Hold a 27 g lithium pouch cell to the floor of a robot's body in any attitude, without a hard spot against the pouch, and let a technician remove it later. The cell is 36 mm long in the robot's driving direction, 46 mm wide and 7 mm thick. Floor and cover are 8.5 mm apart, and the cell needs 1 mm of that to swell. From the cell's centre, the floor is flat forward of a line 12 mm behind; further back it slopes away. Ribs already guide the cell sideways. One goes in each of 2,000 robots a year.

The height decides the thickness: 8.5 − 7 − 1 leaves 0.5 mm. Foam tape with peelable adhesive on both faces fits that gap, evens out the floor under the pouch and comes off when the cell is replaced.

The pad is 28 x 40 mm. It is placed 3 mm ahead of the cell's centre, so it runs from 11 mm behind to 17 mm ahead, wholly on the flat part of the floor and inside the cell's edges. Upside down, the cell's 0.26 N hangs on 1,120 mm², a pull of about 0.24 kPa, which is very little for adhesive tape.

A steel-rule die cuts the outline from the roll in one stroke. The corners have a 2 mm radius, so they don't lift when the backing is peeled.

The model, in CadQuery:

```python
"""Cell pad."""

import cadquery as cq

PAD_T = 0.5
PAD_SIZE = (28.0, 40.0)
PAD_R = 2.0

result = (
    cq.Workplane("XY")
    .rect(*PAD_SIZE)
    .extrude(PAD_T)
    .edges("|Z")
    .fillet(PAD_R)
)
```
